- Turns a cleaning disc's shaft at 70 rpm from a motor's worm at 4,550 rpm, in grease.
- Datum: the shaft's axis, with z = 0 at the height of the worm's axis.
- Worm: brass, one start, right-hand, module 0.8, pitch diameter 9.5 mm, pressure angle 20°. Its axis crosses at 90°, 30.9 mm away.
- Shaft: 10 mm diameter with two flats 8.4 mm apart, from z -8.5 to +1.7.
- Torque: 0.95 N m running, 1.95 N m for moments.
- Room: a round pocket of 28 mm radius. The upper bearing's housing, 9.8 mm in radius, reaches down to z +1.7; farther out, ribs reach down to z +5.2.
- 120,000 a year.

The speeds ask for 65:1, and one start makes that 65 teeth: a pitch diameter of 52.2 mm at a helix of 4.8°. Acetal runs well on brass and is cheap to mould. The blank is moulded with its flats in the bore, and the teeth are hobbed on that bore so that they run true to the shaft.

Running torque puts 0.95 / 0.0261 = 36 N on the teeth. If one tooth, 7 mm wide and 1.7 mm thick at the root, bore it all, the stress would be 6 x 36 x 1.8 / (7 x 1.7²) = 19 MPa. For moments, 1.95 N m puts 1.95 / 0.0261 = 75 N on it and 40 MPa at its root, still below acetal's yield of about 65 MPa.

The web's top lies at z +0.6, so the upper bearing's housing fits inside the rim with 1.1 mm to spare. The hub is 10 mm long to spread the torque over the flats. A chamfer at its lower end helps it onto the shaft.

CAD program (FreeCAD, mm):

```python
"""Worm wheel. The worm's axis is at z = 36.5 here, so the brief's heights are these less 36.5."""

from math import acos, asin, cos, degrees, pi, radians, sin, tan
import FreeCAD as App
import Part
from FreeCAD import Vector

MODULE, TEETH, WORM_D, PRESSURE_ANGLE, BACKLASH = 0.8, 65, 9.5, 20, 0.08
HELIX = degrees(asin(MODULE / WORM_D))
WHEEL_D = TEETH * MODULE / cos(radians(HELIX))
WHEEL_W, WHEEL_HUB_D, WHEEL_HUB_Z = 7, 14, (28, 38)
WORM_Z = 36.5
SHAFT_COLLAR = 10
WHEEL_FLATS = 8.4


def section(*points):
    """A face in the XZ plane through (x, z) corners."""
    corners = [Vector(x, 0, z) for x, z in points]
    return Part.Face(Part.makePolygon(corners + corners[:1]))


def flats(d, across, z0, z1, angle=0):
    """A round bar with two flats, sized at z0, drawn up to z1 and narrowing on the way."""
    height = z1 - z0
    inset = height * tan(radians(angle))
    if angle:
        bar = Part.makeCone(d / 2, d / 2 - inset, height, Vector(0, 0, z0))
    else:
        bar = Part.makeCylinder(d / 2, height, Vector(0, 0, z0))
    x0, x1 = across / 2, across / 2 - inset
    slab = section((-x0, z0), (x0, z0), (x1, z1), (-x1, z1))
    slab.translate(Vector(0, -(d + 1) / 2, 0))
    return bar.common(slab.extrude(Vector(0, d + 1, 0)))


def wheel_blank():
    tip, z0, z1, (hub0, hub1) = WHEEL_D / 2 + MODULE, WORM_Z - WHEEL_W / 2, WORM_Z + WHEEL_W / 2, WHEEL_HUB_Z
    hub, rim, web0, web1 = WHEEL_HUB_D / 2, tip - 3.6, WORM_Z - 1.6, WORM_Z + 0.6
    profile = section((0, hub0), (hub - 0.1, hub0), (hub, web0), (rim, web0), (rim + 0.1, z0), (tip, z0), (tip, z1), (rim + 0.1, z1), (rim, web1), (hub, web1), (hub, hub1), (0, hub1))
    blank = profile.revolve(Vector(0, 0, 0), Vector(0, 0, 1), 360)
    blank = blank.cut(flats(SHAFT_COLLAR - 0.08, WHEEL_FLATS - 0.08, hub0, hub1))
    return blank.cut(flats(SHAFT_COLLAR + 0.7, WHEEL_FLATS + 0.7, hub0, hub0 + 0.4, 45))


r, tip, root = WHEEL_D / 2, WHEEL_D / 2 + MODULE + 0.1, WHEEL_D / 2 - 1.25 * MODULE
base_r = r * cos(radians(PRESSURE_ANGLE))
involute = lambda at: tan(acos(base_r / at)) - acos(base_r / at)
half = lambda at: pi / (2 * TEETH) + BACKLASH / (2 * r) + involute(at) - involute(r)  # of a gap, in radians


def gap(z):
    twist = (z - WORM_Z) * tan(radians(HELIX)) / r
    left, right = ([Vector(at * cos(twist + way * half(at)), at * sin(twist + way * half(at)), z) for at in (root, r, tip)] for way in (1, -1))
    return Part.Wire([
        Part.Arc(*right).toShape(),
        Part.LineSegment(right[2], left[2]).toShape(),
        Part.Arc(*left[::-1]).toShape(),
        Part.LineSegment(left[0], right[0]).toShape(),
    ])


cutter = Part.makeLoft([gap(WORM_Z + way * (WHEEL_W / 2 + 0.1)) for way in (-1, 1)], True, True)
gaps = [cutter.rotated(Vector(0, 0, 0), Vector(0, 0, 1), i * 360 / TEETH) for i in range(TEETH)]

result = wheel_blank().cut(gaps)
Part.show(result)
```
